In a three-stage planetary gearbox, this part collects the torque of the first stage's planets and drives the second stage. Datum: its main rear face; "ahead" is toward the output.

- Behind it: three nylon planets, 2.5 mm bore and 1.4 mm thick, equally spaced on a 5.25 mm radius. One face of each has gate marks up to 0.3 mm high outside 3.5 mm diameter. A fixed steel washer lies 2.0 mm behind the datum.
- Ahead: three more planets with 18 teeth, on the same radius, from 0.9 to 2.3 mm. They need a 12-tooth sun of module 0.35, 25°, shift +0.2. The next carrier lies at 2.8 mm.
- Around it: a fixed ring gear, 16.2 mm inside its teeth.
- No bearing is available. Planets must never be clamped.
- Torque is 24 mN m at stall, speed 1,750 rpm, at 60 °C.

Yearly volume: 500,000.

At stall each pin carries only 24/(3 × 5.25) = 1.5 N, so plastic pins suffice. Disc, pins and sun become one acetal moulding, which saves four parts and their fits. Acetal also runs well against nylon planets.

The disc is 14.5 × 0.8 mm and clears the ring's teeth by 0.85 mm, so the part can float and centre itself in its meshes. The pins are 2.35 mm in diameter, 0.15 mm loose in the planets. Each has a shoulder, 3.5 mm wide and 0.4 mm high, which holds the gate marks off the disc. Beyond it the pin is 1.45 mm long, 0.05 mm more than the planet, so the pins' ends meet the washer before a planet is clamped.

The sun is 1.85 mm long. Its last 0.3 mm is pointed to enter the next planets, and in mid position full teeth still cover their whole width. A 1.5 mm hole cores out its middle.

The part in build123d (millimetres):

```python
"""First carrier."""

from math import acos, cos, degrees, pi, radians, sin, tan
from build123d import *

MODULE, PRESSURE_ANGLE, SHIFT, BACKLASH = 0.35, 25, 0.2, 0.08
SUN_TEETH, PLANET_TEETH, PLANETS = 12, 18, 3
ORBIT_R = MODULE * (SUN_TEETH + PLANET_TEETH) / 2
SUN_TIP_D = 5
ROOT_R = 0.13
TOOTH_LEAD = 0.3
NOSE_THINNING = 0.35
SUN_NOSE_D = 4.3
TIP_CHAMFER = 0.2
NARROW_FACE = 1.4
NARROW_BORE = 2.5
PIN_PLAY = 0.15
PIN_ROOT_R = 0.25
PIN_SHOULDER_D, PIN_SHOULDER = 3.5, 0.4  # keeps a planet's gate marks, 0.3 high at most, off the carrier's disc
STAND_OFF = 0.05  # pins are longer than their planets, so that the floating carriers never clamp these
CARRIER_D, CARRIER_THICKNESS, CARRIER_CORE_D = 14.5, 0.8, 1.5
UP = (Align.CENTER, Align.CENTER, Align.MIN)
DOWN = (Align.CENTER, Align.CENTER, Align.MAX)


def polar(radius, angle):
    return radius * cos(radians(angle)), radius * sin(radians(angle))


def gear_section(teeth, shift, thinning, inner_d, outer_d):
    """Involute teeth between two diameters, the first on +X; below the base circle the flanks are radial."""
    alpha = radians(PRESSURE_ANGLE)
    base_r = MODULE * teeth / 2 * cos(alpha)
    thickness = MODULE * (pi / 2 + 2 * shift * tan(alpha)) - thinning
    inner, outer = inner_d / 2, outer_d / 2
    start = max(base_r, inner)
    flank = (start, (2 * start + outer) / 3, outer)

    def half(radius):
        roll = acos(min(base_r / radius, 1))
        return degrees(thickness / (MODULE * teeth) + tan(alpha) - alpha - tan(roll) + roll)

    with BuildSketch() as section:
        with BuildLine():
            for k in range(teeth):
                middle, pitch = 360 * k / teeth, 360 / teeth
                for side in (-1, 1):
                    ThreePointArc(*[polar(r, middle + side * half(r)) for r in flank])
                    if inner < start:
                        Line(polar(inner, middle + side * half(start)), polar(start, middle + side * half(start)))
                CenterArc((0, 0), outer, middle - half(outer), 2 * half(outer))
                CenterArc((0, 0), inner, middle + half(start), pitch - 2 * half(start))
        make_face()
        if inner < start:
            fillet([v for v in section.vertices() if Vector(v).length < inner + 0.01], ROOT_R)
    return section.sketch


def sun_section(nose=False):
    thinning, tip_d = (NOSE_THINNING, SUN_NOSE_D) if nose else (BACKLASH / 2, SUN_TIP_D)
    return gear_section(SUN_TEETH, SHIFT, thinning, MODULE * (SUN_TEETH - 2.5 + 2 * SHIFT), tip_d)


def sun_gear(length):
    """Its teeth are pointed at the upper end, and turn the planets into mesh as they enter."""
    with BuildPart() as sun:
        extrude(sun_section(), amount=length - TOOTH_LEAD)
        loft([Pos(0, 0, length - TOOTH_LEAD) * sun_section(), Pos(0, 0, length) * sun_section(nose=True)], ruled=True)
    return sun.part


def pinned_disc(thickness, face, bore):
    """A carrier's disc on Z = 0, with three shouldered pins behind it for planets of that face and bore."""
    with BuildPart() as disc:
        Cylinder(CARRIER_D / 2, thickness, align=UP)
        with PolarLocations(ORBIT_R, PLANETS):
            Cylinder(PIN_SHOULDER_D / 2, PIN_SHOULDER, align=DOWN)
            Cylinder((bore - PIN_PLAY) / 2, PIN_SHOULDER + face + STAND_OFF, align=DOWN)
        chamfer(disc.edges().group_by(Axis.Z)[0], TIP_CHAMFER)
        shoulders = disc.faces().filter_by(Plane.XY).group_by(Axis.Z)[1]
        fillet([shoulder.inner_wires()[0].edge() for shoulder in shoulders], PIN_ROOT_R)
    return disc.part


sun_length = PIN_SHOULDER + NARROW_FACE + STAND_OFF

with BuildPart() as carrier:
    add(pinned_disc(CARRIER_THICKNESS, NARROW_FACE, NARROW_BORE))
    with Locations((0, 0, CARRIER_THICKNESS)):
        add(sun_gear(sun_length))
    Hole(CARRIER_CORE_D / 2)

result = carrier.part
```
